- The turning top of a drone motor: it joins magnet ring, shaft and propeller hub.
- Datum: the hub's seat on top, measured downward on the shaft's axis.
- Shaft: 12.5 mm seat, with a 16 mm head that rests on the datum face. The bearing's inner ring is at 11 mm, with a spring washer that needs 0.6 mm.
- Magnet ring: steel, 92 mm outside, top edge at 7 mm.
- Fixed parts below: coil ends at 5.5 mm, from 55 out to 78 mm diameter; a bearing tower of 29 mm diameter at 9 mm, with a 21 mm opening.
- Hub: four M3 screws on a 16 x 30 mm rectangle.
- Load: 150 N lift, 7 N m, 4,440 rpm. The ring must stay tight when 80 K warmer.
- Air rising between the coils must get out; rain mustn't fall in from above.
- 1,200 a year.

Ring seat and shaft bore must run true to each other, so I turn the bell from 6061 and finish both in one chucking. The vents are milled.

Heat is the main question, as aluminium grows more than steel: 11.6 x 10⁻⁶ x 92 x 80 = 0.085 mm. The seat is bored 0.09 mm under the ring's size, so it is still just tight when hot. It is 7 mm deep. But the last 0.005 mm presses with only about 0.1 N/mm², and at a friction of 0.15 that holds 0.1 x 2,020 mm² x 0.15 x 0.046 m = 1.4 N m, not 7. So the ring goes in with retaining compound good for 150 °C: at a shear of just 1 N/mm² it carries 93 N m.

The shaft's bore is 12.47 mm for a press fit. Its 18 mm boss reaches down inside the bearing tower to 10.4 mm, which leaves the washer its 0.6 mm. Lift goes to the shaft's head, not to the press fit.

Round the boss the metal is 7 mm thick for the hub's threads. Farther out, the web's underside is 4 mm down and clears the coils by 1.5 mm. The top is closed, and twelve slots, 2.5 mm high, let air out through the rim.

CAD program (build123d, mm):

```python
"""Bell, top up. The datum, the hub's seat, is at z = 74."""

import math
from build123d import *

def corners(x, y):
    return [(x, y), (-x, y), (-x, -y), (x, -y)]


MOUNT_TOP = 38
COVER_T = 2
MOTOR_Z = MOUNT_TOP + COVER_T
RING_D = 92
RING_TO = 67
BELL_D, BELL_SKIRT, BELL_EDGE, BELL_TOP, BELL_FLAT_D, BELL_WEB = 95, 60, 72, 74, 46, 70
BELL_VENTS, BELL_VENT_D, BELL_VENT_R, BELL_VENT_H = 12, 20, 51.5, 2.5  # slots in the rim, which fling out the air that rises between the coils
BELL_HUB_D, BELL_BOSS_D, BELL_RIM_BORE, BELL_SEAT_D = 42, 18, 87, RING_D - 0.09  # the ring's seat is still tight 80 K warmer
BEARING_W = 6
SPACER_L = 11
BEARINGS_TOP = MOTOR_Z + 2 * BEARING_W + SPACER_L
BELL_BORE = 12.47
WAVE_GAP = 0.6
HUB_SCREWS = corners(8, 15)
UP = (Align.CENTER, Align.CENTER, Align.MIN)
CUT = Mode.SUBTRACT


def rod(d, z0, z1, mode=Mode.ADD):
    """A cylinder along z, from z0 to z1, at the present locations."""
    with Locations((0, 0, min(z0, z1))):
        Cylinder(d / 2, abs(z1 - z0), align=UP, mode=mode)


def section(profile):
    """Half the section of a round piece, from its (diameter, z) corners; a third number chamfers that corner."""
    with BuildSketch(Plane.XZ) as half:
        Polygon(*[(d / 2, z) for d, z in chamfered(profile)], align=None)
    return half.sketch


def chamfered(profile):
    points = []
    for k, (d, z, *size) in enumerate(profile):
        for d1, z1, *_ in (profile[k - 1], profile[(k + 1) % len(profile)]) if size else ():
            share = size[0] / math.hypot((d1 - d) / 2, z1 - z)
            points.append((d + (d1 - d) * share, z + (z1 - z) * share))
        points += [] if size else [(d, z)]
    return points


BELL_BOSS_Z = BEARINGS_TOP + WAVE_GAP
BELL_INSIDE = [
    (BELL_BORE, BELL_BOSS_Z), (BELL_BOSS_D, BELL_BOSS_Z), (BELL_BOSS_D, RING_TO), (BELL_HUB_D, RING_TO), (BELL_HUB_D, BELL_WEB),
    (BELL_RIM_BORE, BELL_WEB), (BELL_RIM_BORE, RING_TO), (BELL_SEAT_D, RING_TO), (BELL_SEAT_D, BELL_SKIRT, 0.3),
]
BELL_OUTSIDE = [(BELL_D, BELL_SKIRT), (BELL_D, BELL_EDGE, 1.2), (BELL_FLAT_D, BELL_TOP), (BELL_BORE, BELL_TOP, 0.5)]

with BuildPart() as bell:
    revolve(section(BELL_INSIDE + BELL_OUTSIDE), Axis.Z)
    with Locations(*HUB_SCREWS):
        rod(3, RING_TO, BELL_TOP, CUT)
    with PolarLocations(BELL_VENT_R, BELL_VENTS):
        rod(BELL_VENT_D, BELL_WEB - BELL_VENT_H, BELL_WEB, CUT)

result = bell.part
```
